Gas cabinet doors and reactor shrouds on our tool are not hinged: people lift them away by two handles each. One handle design should serve them all, 384 a year.

The handle stands upright on a flat outer face of painted steel sheet, 1.52 mm thick. The smallest such face is on the shroud, 123 mm wide and 318 mm high. The sheet closes off an exhausted space, so it should not be pierced.

A gloved hand needs at least 25 mm behind the grip and 100 mm along it. Allow for 100 N on a single handle, either straight out from the sheet or along the grip, as when a door is carried by one hand. Edges must not cut or catch gloves. The shroud is handled only after the reactor has cooled.

Round rod has no edges to catch a glove, so the handle is a simple bow of 9.525 mm rod in 304 stainless steel, bent twice to a 14.5 mm radius.

Its feet are 152.4 mm apart, which fits the 318 mm high shroud face and leaves 123 mm of straight grip. The rod's axis stands 34 mm off the sheet, so there is 29 mm of room for the fingers.

The worst case is a pull in the middle. Taken as a beam on two supports, 100 N x 152.4 mm / 4 = 3.8 N m, and with a section modulus of 85 mm³ that gives 45 MPa. This is far below the steel's yield strength. A load along the grip bends the legs less, because they are only 34 mm long.

The feet are cut square and TIG welded all round to the bare sheet with a small, smooth fillet, before it is painted. The sheet therefore needs no holes. Stud welding does not work here: once one foot is joined, the current passes through the rod to the sheet and no arc can be drawn at the other.

The model, in build123d:

```python
"""Pull handle."""

from itertools import pairwise
from math import acos, sin, tan
from build123d import *

HANDLE_ROD = (9.525, 14.5)
HANDLE_L = 152.4
HANDLE_OUT = 34
CUT = Mode.SUBTRACT


def bent_path(points, radii, closed=False):
    """Straights and tangent arcs through corner points; a negative radius is a chamfer of that size."""
    corners = []
    for k, (p, r) in enumerate(zip(points, radii)):
        if not r:
            corners.append((p, None, p))
            continue
        a, b = (points[k - 1] - p).normalized(), (points[(k + 1) % len(points)] - p).normalized()
        half = acos(a.dot(b)) / 2
        if r < 0:
            corners += [(q, None, q) for q in (p - a * r, p - b * r)]
        else:
            corners.append((p + a * (r / tan(half)), p + (a + b).normalized() * (r / sin(half) - r), p + b * (r / tan(half))))
    edges = []
    for this, following in pairwise(corners + corners[:1] if closed else corners):
        if this[1] is not None:
            edges.append(Edge.make_three_point_arc(*this))
        if (following[0] - this[2]).length > 1e-6:
            edges.append(Edge.make_line(this[2], following[0]))
    return Wire(edges)


def bent_rod(points, d, radius, bore=0):
    p = [Vector(*q) for q in points]
    with BuildSketch(Plane(p[0], z_dir=p[1] - p[0])) as sketch:
        Circle(d / 2)
        if bore:
            Circle(bore / 2, mode=CUT)
    sweep(sketch.sketch, bent_path(p, [0, *[radius] * (len(p) - 2), 0]))


def bow(length, out):
    """A handle's path from foot to foot."""
    return [(0, -length / 2, 0), (0, -length / 2, out), (0, length / 2, out), (0, length / 2, 0)]


with BuildPart() as part:
    bent_rod(bow(HANDLE_L, HANDLE_OUT), *HANDLE_ROD)

result = part.part
```
